- Removable insert in a bottle's lid that holds the drinking spout, lets air in and carries the mouth seal. Heights from the lid's lower edge, front towards −y.
- Lid body: seat facing down at 18.9, between 47.6 and 50.6 mm diameter; inside it a 47.6 mm round room up to 24.7 on the axis, then a 2 mm roof with a D-shaped window of radius 20.8, flat at y 17.5, tapering 1°. The lid's top slopes 5° down to the front, and the window's edge is at about 26.7 on the axis.
- Enters and leaves from below through a 53.7 mm ring.
- Gasket: 46.6 bore, 52.4 outside, 3 thick, squeezed to 2.4 on the bottle's rim at 14.5. A soft fin round it, 54.6 across and 0.6 thick, springs out above the ring and so keeps the insert in; it folds when the insert is pushed out.
- Spout, soft: base 20.4 across, centred at y −4.2; neck 13.6, centred at y −6.2. It must fit one way only.
- Soft vent plug, 6.4 across, at y 12.2; its tip comes down to 26.2.
- People look for dirt here. 60 °C washing, food contact, 300,000 a year.

The user should see whether it is clean, so I mould it in clear copolyester in a polished tool. Everything lies along one pull, and so no split line crosses the gasket's seat.

A round step and a D on top of it fill the room and window with 0.15 mm of play, so it can't turn. Below them a 52.4 mm flange, 2 mm thick, meets the lid's seat; it clears the 53.7 mm ring by 0.65 mm a side, which lets the gasket's folded 0.6 mm fin pass. The flange's underside is at 16.9, which leaves the gasket 2.4 mm over the rim. A skirt 47.2 mm across stretches the gasket by 0.3 mm a side and holds it.

The inside is hollowed to walls of 1.6 mm and a 2 mm roof. The spout's port is 13 mm across, smaller than the neck, so the silicone seals in it. A ring wall surrounds the spout's base. The port lies 2 mm off that wall's centre, which prevents a wrong fit.

The vent is a 2 mm hole in a shallow seat at 26.8, so the plug is pinched by 0.6 mm.

The model, in FreeCAD:

```python
"""Spout carrier. It fills the lid body's window and the room under it, passes the ring below freely, and pushes out downward for washing."""

from math import atan2, degrees, radians, sqrt, tan

import FreeCAD as App
import Part
from FreeCAD import Vector

RIM_Z = 209
LID_Z = 194.5
WALL = 2
DRAFT = 1
DECK_Z = 24.4
SLOPE = 5
DECK = App.Placement(Vector(0, 0, DECK_Z), App.Rotation(Vector(1, 0, 0), SLOPE))
RING_R, RING_H, RING_WALL, WINDOW_R, WINDOW_Y = 25.3, 2.3, 1.5, 20.8, 17.5
GASKET_BORE = 23.3
GASKET_T = 3
SQUEEZE = 0.6
FLANGE_R, SKIRT_H, CARRIER_WALL, CARRIER_PLAY = 26.2, 4, 1.6, 0.15  # the gasket's folded fin passes between flange and ring
FLANGE_Z = RIM_Z - LID_Z + GASKET_T - SQUEEZE
SEAT_Z = FLANGE_Z + WALL
CARRIER_TOP = RING_H - 0.2  # above the deck, square to it
SPOUT_Y = -4
SPOUT_R = 10.2
CUP_R = 11.8
CUP_H = 4.3
STRAW_Y = -6
SPOUT_FOOT = DECK.multVec(Vector(0, SPOUT_Y, CARRIER_TOP))
PORT_R = 6.5
STRETCH = 0.3
VENT_Y = 12.2
PLUG_R = 3.2
VENT_D = 2
VENT_Z = 26.8


def below(height):
    """A block that fills the space under a plane parallel to the sloping deck."""
    block = Part.makeBox(100, 100, 100, Vector(-50, -50, height - 100))
    block.Placement = DECK
    return block


def drafted(radius, height, base, draft=DRAFT, direction=Vector(0, 0, 1)):
    """A round block that narrows away from its base."""
    return Part.makeCone(radius, radius - height * tan(radians(draft)), height, base, direction)


def outline(inset, z):
    """The D-shaped outline of the window at one height."""
    r, flat, corner = WINDOW_R - inset, WINDOW_Y - inset, 3 - inset
    # Centre of the corner rounding, and where it meets the large arc
    y = flat - corner
    x = sqrt((r - corner) ** 2 - y**2)
    angle = degrees(atan2(y, x))
    up = Vector(0, 0, 1)
    return Part.Wire(
        [
            Part.makeCircle(corner, Vector(x, y, z), up, angle, 90),
            Part.makeLine(Vector(x, flat, z), Vector(-x, flat, z)),
            Part.makeCircle(corner, Vector(-x, y, z), up, 90, 180 - angle),
            Part.makeCircle(r, Vector(0, 0, z), up, 180 - angle, 360 + angle),
        ]
    )


def window(inset, z=SEAT_Z):
    """The D-shaped opening that keys the carrier to the lid body."""
    height = 15
    top = outline(inset + height * tan(radians(DRAFT)), z + height)
    return Part.makeLoft([outline(inset, z), top], True, True)


def under_ring(inset, z=SEAT_Z):  # the room inside the carrier's seat
    room = drafted(RING_R - RING_WALL - inset, 15, Vector(0, 0, z))
    return room.common(below(RING_H - WALL - inset))


carrier = window(CARRIER_PLAY).common(below(CARRIER_TOP)).fuse(under_ring(CARRIER_PLAY))

# flange and skirt for the gasket
low, skirt = FLANGE_Z - SKIRT_H, GASKET_BORE + STRETCH
profile = [
    (0, SEAT_Z),
    (0, low),
    (skirt - 0.6, low),
    (skirt, low + 1),
    (skirt, FLANGE_Z),
    (FLANGE_R, FLANGE_Z),
    (FLANGE_R, FLANGE_Z + 0.8),
    (FLANGE_R - 0.7, SEAT_Z),
]
points = [Vector(x, 0, z) for x, z in profile]
flange = Part.Face(Part.makePolygon(points + points[:1])).revolve(Vector(0, 0, 0), Vector(0, 0, 1), 360)
carrier = carrier.fuse(flange)

# Ring wall round the spout
foot = Vector(0, SPOUT_FOOT.y, DECK_Z)
cup = (
    drafted(CUP_R, 10, foot)
    .cut(drafted(SPOUT_R + 0.2, 10, foot, -DRAFT))
    .common(below(CARRIER_TOP + CUP_H))
)
carrier = carrier.fuse(cup).removeSplitter()

# Hollow in two steps, port for the spout, and vent
inset = CARRIER_PLAY + CARRIER_WALL
for hollow in (under_ring(inset, low), window(inset).common(below(CARRIER_TOP - WALL))):
    ceiling = max(hollow.Faces, key=lambda face: face.CenterOfMass.z)
    carrier = carrier.cut(hollow.makeFillet(0.6, ceiling.Edges))

port = drafted(PORT_R, 2 * WALL, Vector(0, STRAW_Y, CARRIER_TOP), SLOPE + DRAFT, Vector(0, 0, -1))
port.Placement = DECK
carrier = carrier.cut(port)

vent = Part.makeCylinder(VENT_D / 2, VENT_Z + WALL - low, Vector(0, VENT_Y, low))
plug = Part.makeCylinder(PLUG_R, WALL, Vector(0, VENT_Y, VENT_Z))
result = carrier.cut(vent.fuse(plug)).removeSplitter()
Part.show(result)
```
